Design the hollow motor shaft of a 64 mm robot joint drive; we build 1,000 a year. It turns at up to 3000 rpm and passes 0.54 N m at peak from the motor to a strain wave gear.

Measured from its front end:
- 0 to 5 mm: the gear's cam, bore 18 mm, with one flat 0.35 mm deep, bonded on.
- 0 to 3.5 mm, inside: a ball bearing 8 × 12 × 3.5, which also takes the gear's thrust both ways.
- 8.5 to 20.5 mm: the motor's magnet ring, bore 20 mm, bonded on from behind.
- 23.3 to 27.3 mm: a ball bearing 12 × 18 × 4.
- 29.3 to 30.15 mm: the encoder's target, bore 12.05 mm.

An 8 mm tube full of wires runs through the middle, turns a hundred times slower and must not be touched.

Everything here is round and sits on one axis, so the shaft is turned from stainless 303 bar and its seats are ground. Strength doesn't choose the steel: even at the thin rear journal 0.54 N m would make only about 2 MPa. 303 cuts freely and needs no coating on the fits.

A 22 mm collar between cam and magnet ring is the stop for both; the cam comes from the front and the ring from behind. From there the diameters fall toward the rear, 19.95, 13.2 and 11.975 mm, so ring, bearing and target slide on in turn. The front bearing's seat is 12.025 mm wide inside, which leaves a film for retaining compound and spares the gear any press force.

The bore is 8.4 mm and clears the wire tube by 0.2 mm all round. That leaves a wall of 1.8 mm at the rear journal. One flat on the cam's seat carries the drive if the bond should let go.

The model, in CadQuery:

```python
"""Rotor shaft C. z counts from the drive's output face toward the rear, so the shaft's front end lies at z = 17.5. The cam is bonded on a seat with one flat. The bearing inside the cam takes the gear's thrust both ways, and is set in retaining compound."""

import cadquery as cq

BOND = 0.05
RETAINED = 0.025
LEAD = 0.3  # lead-in chamfer

# Bearings are bore, outside, width.
cam_bearing = (8, 12, 3.5)
tail_bearing = (12, 18, 4)

DISC_GAP = 0.3
DISC_T = 0.85
LIP, WAVE_ROOM = 1, 0.7  # behind a bearing: its shoulder, and the fitted height of a wave spring
CAM_FLAT, CAM_PLAY = 0.35, 0.03  # depth of the driving flat, and play on the diameter

spline = 5  # width
cup = 12.5  # length
cam = 18  # bore of the wave generator
bearing = 10  # width of the output bearing
motor = (44, 28, 20)  # stator outside, stator bore, rotor bore
stack = 12
winding = 2.5  # at each end of the stack

gear_end = bearing + cup
spline_z = gear_end - spline
stack_z = gear_end + 1 + winding
stack_end = stack_z + stack
wall_z = stack_end + winding + 1
wall_end = wall_z + tail_bearing[2] + LIP
tail_z = wall_z - WAVE_ROOM
collar = max(cam, motor[2]) + 2

(tube, _, width), seat, journal = cam_bearing, cam_bearing[1] + RETAINED, tail_bearing[0]
step, end = journal + 1.2, wall_end + DISC_GAP + DISC_T

# outside, from the cam's seat to the tail
shaft = (
    cq.Workplane("XY", origin=(0, 0, spline_z))
    .circle((cam - CAM_PLAY) / 2).extrude(spline)
    .faces(">Z").workplane().circle(collar / 2).extrude(stack_z - gear_end)
    .faces(">Z").edges().chamfer(LEAD)
    .faces(">Z").workplane().circle((motor[2] - BOND) / 2).extrude(stack)
    .faces(">Z").edges().chamfer(LEAD)
    .faces(">Z").workplane().circle(step / 2).extrude(tail_z - stack_end)
    .faces(">Z").workplane().circle((journal - RETAINED) / 2).extrude(end - tail_z)
    .faces(">Z").edges().chamfer(LEAD)
)

# bearing seat, relief behind it, and the bore for the tube
shaft = (
    shaft
    .faces("<Z").workplane().hole(seat, width)
    .faces("<Z").workplane().hole(seat - 1.6, width + 0.5)
    .faces("<Z").workplane().hole(tube + 0.4)
    .faces("<Z").edges().chamfer(LEAD)
)

# the cam's driving flat
flat = (cam - CAM_PLAY) / 2 - CAM_FLAT
result = shaft.cut(
    cq.Workplane("XY", origin=(flat, 0, spline_z))
    .box(2, cam, spline, centered=(False, True, False))
)
```
